This piece joins a fraction collector's arm to its long axis; x runs from the left edge of the machine's base, y from its front, z from the tops of two rail blocks. The blocks are 27 mm wide, centred at x 51.5, y 67 and 113, each with four M3 threads 20 x 20 apart and 3.5 deep. The arm, a flat bar with its underside at z 10.5 and front edge at y 84.5, takes M4 screws at x 31.5 and 55, y 89.5, and must stand square to the rail; a hand presses its tip at x 284 with 100 N. Four motor screws' heads, 5.5 across, hang under it down to z 7.5, at x 28.5 and 59.5, y 100 and 131. A belt on edge, from z -10.5 to -4.5, its back at x 22.25, is gripped by a jaw 17 long, top at z 5, with M3 threads at y 83 and 92, z 1. A home flag sits on plane x 30 (M2, y 66.4 and 70.6, z 9.9). A pulley of radius 8 turns at x 44, y 115.5, above z 1.5. Walls stand at x 17 and 66. At the front end of its travel, 36 mm further forward, the piece's front edge runs over the belt's idler at x 29, y 19.5: a wheel of radius 8 up to z -3.2, and its screw up to z 1.5. We need 800 a year.

Squareness and the tipping load decide this piece, so I mill it from one block of 6061-T6 and anodise it. A fence 2 mm high bears on the blocks' left sides, and a shoulder 5.5 mm high meets the arm's front edge; both are cut in the same piece, so X stands square to Y without adjustment.

The arm tips about the right edge at x 65.3: 100 N x 219 mm is 21.9 N m, which by itself puts about 590 N on the left M4 screw. Its thread is only 5.5 mm long, because the wing that reaches over the belt starts at z 5.

The plate is 7 mm thick. M3 x 6 screws are sunk to 3 mm above the blocks, so 3 mm enters the 3.5 mm threads. The plate stops 0.7 mm short of the pulley and runs on beside it as a tongue; that leaves seven of the eight block screws.

A post 4 mm thick hangs down behind the belt and takes the jaw's countersunk screws.

CAD program (CadQuery, mm):

```python
"""Y carriage. Origin: on the blocks' top faces."""

import math
import cadquery as cq

PITCH = {2: 0.4, 3: 0.5, 4: 0.7, 5: 0.8, 6: 1}
CLEAR = {2: 2.4, 3: 3.4, 4: 4.5, 5: 5.5, 6: 6.6}
LEAD_IN = 0.3
SINK = {3: 5.6, 5: 11.2}  # countersinks: ISO 7046 M3, ISO 10642 M5
BEAM_Z = 264
FLOOR_T = 7
FLOOR_Z = BEAM_Z + FLOOR_T
CELL_X = 17
RAIL_Z = FLOOR_Z - 1  # milled seat of the Y rail, whose left wall lines the rail up
BELT_PITCH, BELT_W, PULLEY_TEETH = 2, 6, 20  # GT2
BELT_R = PULLEY_TEETH * BELT_PITCH / (2 * math.pi)
BELT_BACK = 0.38
JAW_L = 17
JAW_PITCH = 9
JAW_REACH = 8.5
POST_T = 4
JAW_Z = (-JAW_REACH - 4, BELT_W / 2 + 0.5)
FLAG_GAP = 13
FLAG_T = 0.8
FLAG_L = 8
FLAG_HOLE = 5.5
FLAG_PITCH = 4.2
RAIL_12 = dict(w=12, h=8, pitch=25, sink=4.5, top=13, gap=3, block=(45.4, 32.4, 27), holes=(20, 20), deep=3.5)
Y_RAIL_X, Y_BLOCK_Y = 51.5, (67, 113)  # two blocks share the arm's moment
Y_BELT_X = 29
Y_BELT_Z = FLOOR_Z + 4.5
Y_SEAT_Z = RAIL_Z + RAIL_12["top"]
Y_PLATE_X, Y_PLATE_Y, Y_PLATE_T, Y_SCREW_SEAT = (35, 65.3), (52, 106.8), 7, 3
Y_TONGUE_X, Y_TONGUE_Y, Y_CORNER_R = 53.5, 128, 6.5  # the plate runs on beside the X pulley
Y_FENCE_X, Y_FENCE_H = Y_RAIL_X - RAIL_12["block"][2] / 2, 2  # bears on the blocks' reference sides, and so squares X to Y
Y_SADDLE_Y, Y_SHOULDER_Z = (64.5, 96), 299
Y_JAW_Y, Y_SWITCH = Y_SADDLE_Y[1] - JAW_L / 2, (35, 298)
Y_POST_X = Y_BELT_X - BELT_R - BELT_BACK
Y_BLOCK_HOLES = [(Y_RAIL_X + u * RAIL_12["holes"][1] / 2, y + v * RAIL_12["holes"][0] / 2) for y in Y_BLOCK_Y for u in (-1, 1) for v in (-1, 1)]
Y_BLOCK_HOLES = [(x, y) for x, y in Y_BLOCK_HOLES if y < Y_PLATE_Y[1] or x > Y_TONGUE_X]
Y_FLAG_AT = (CELL_X + FLAG_GAP, Y_SADDLE_Y[0] + FLAG_L / 2, Y_SWITCH[1] + FLAG_T / 2)
ARM_Y = (82, 136)
ARM_Z = (271, 305)
SHEET_T = 1.5  # the cover over the arm's bar
CHASSIS_W = 50
CHASSIS_T = 10
CHASSIS_Y = (ARM_Y[1] - SHEET_T - CHASSIS_W, ARM_Y[1] - SHEET_T)
CHASSIS_Z = ARM_Z[1] - SHEET_T - CHASSIS_T
ARM_BOLTS = [(31.5, 89.5), (55, 89.5)]


def block(xs, ys, zs):
    size = (xs[1] - xs[0], ys[1] - ys[0], zs[1] - zs[0])
    return cq.Workplane("XY").box(*size, centered=False).translate((xs[0], ys[0], zs[0]))


def pair(middle, pitch):
    return middle - pitch / 2, middle + pitch / 2


Y_POST = ((Y_POST_X - POST_T, Y_POST_X), pair(Y_JAW_Y, JAW_L))
Y_LEDGE, Y_POST_TIP = Y_BELT_Z - JAW_Z[0] - Y_SEAT_Z, Y_BELT_Z - BELT_W / 2 - Y_SEAT_Z  # the belt clamp lies against the ledge
# screws in the left faces, as (z, y)
Y_CLAMP_SCREWS = [(Y_BELT_Z + JAW_REACH - Y_SEAT_Z, y) for y in pair(Y_JAW_Y, JAW_PITCH)]
Y_FLAG_SCREWS = [(Y_FLAG_AT[2] - FLAG_HOLE - Y_SEAT_Z, y) for y in pair(Y_FLAG_AT[1], FLAG_PITCH)]
Y_INSIDE_CORNERS = [(Y_TONGUE_X, Y_PLATE_Y[1]), (Y_FLAG_AT[0], Y_POST[1][1]), (Y_FLAG_AT[0], Y_POST[1][0])]
Y_OUTLINE = [(Y_FLAG_AT[0], Y_PLATE_Y[0]), (Y_PLATE_X[1], Y_PLATE_Y[0]), (Y_PLATE_X[1], Y_TONGUE_Y), (Y_TONGUE_X, Y_TONGUE_Y), Y_INSIDE_CORNERS[0], (Y_FLAG_AT[0], Y_PLATE_Y[1]),
             Y_INSIDE_CORNERS[1], (Y_POST[0][0], Y_POST[1][1]), (Y_POST[0][0], Y_POST[1][0]), Y_INSIDE_CORNERS[2]]  # its wing reaches over the belt

(x0, x1), (y0, y1), (front, rear), wall = Y_PLATE_X, Y_PLATE_Y, Y_SADDLE_Y, Y_FLAG_AT[0]
seat, top = CHASSIS_Z - Y_SEAT_Z, Y_SHOULDER_Z - Y_SEAT_Z
left = Y_POST[0][0]

carriage = (
    cq.Workplane("XY")
    .polyline(Y_OUTLINE)
    .close()
    .extrude(top)
    .edges("|Z")
    .filter(lambda e: any(math.dist((e.Center().x, e.Center().y), p) < 0.01 for p in Y_INSIDE_CORNERS))
    .fillet(Y_CORNER_R)
)
for ys in ((y0, front), (rear, Y_TONGUE_Y)):  # leaves the saddle that carries the arm
    carriage = carriage.cut(block((left, x1), ys, (Y_PLATE_T, top)))
carriage = (
    carriage
    .cut(block((left, x0), (y0, y1), (0, Y_LEDGE)))
    .union(block((x0, Y_FENCE_X), (y0, y1), (-Y_FENCE_H, 0)))
    .cut(block((left, x1), (CHASSIS_Y[0], rear), (seat, top)))  # leaves the shoulder that squares the arm
    .cut(block((left, wall), (front, rear), (seat, top)))
    .union(block(*Y_POST, (Y_POST_TIP, Y_LEDGE)))
)

# block screws and arm bolts
carriage = (
    carriage
    .copyWorkplane(cq.Workplane("XY", origin=(0, 0, top)))
    .pushPoints(Y_BLOCK_HOLES)
    .cboreHole(CLEAR[3], 6, top - Y_SCREW_SEAT, depth=top)
    .copyWorkplane(cq.Workplane("XY", origin=(0, 0, seat)))
    .pushPoints(ARM_BOLTS)
    .hole(4, depth=seat)
)

# flag threads and belt clamp screws
carriage = (
    carriage
    .copyWorkplane(cq.Workplane("ZY", origin=(wall, 0, 0)))
    .pushPoints(Y_FLAG_SCREWS)
    .cskHole(2, 2 + 2 * LEAD_IN, 90, depth=5)
    .pushPoints(Y_FLAG_SCREWS)
    .hole(2 - PITCH[2], depth=5 + 3 * PITCH[2])
    .copyWorkplane(cq.Workplane("ZY", origin=(left, 0, 0)))
    .pushPoints(Y_CLAMP_SCREWS)
    .cskHole(CLEAR[3], SINK[3], 90, depth=POST_T)
)

result = carriage
```
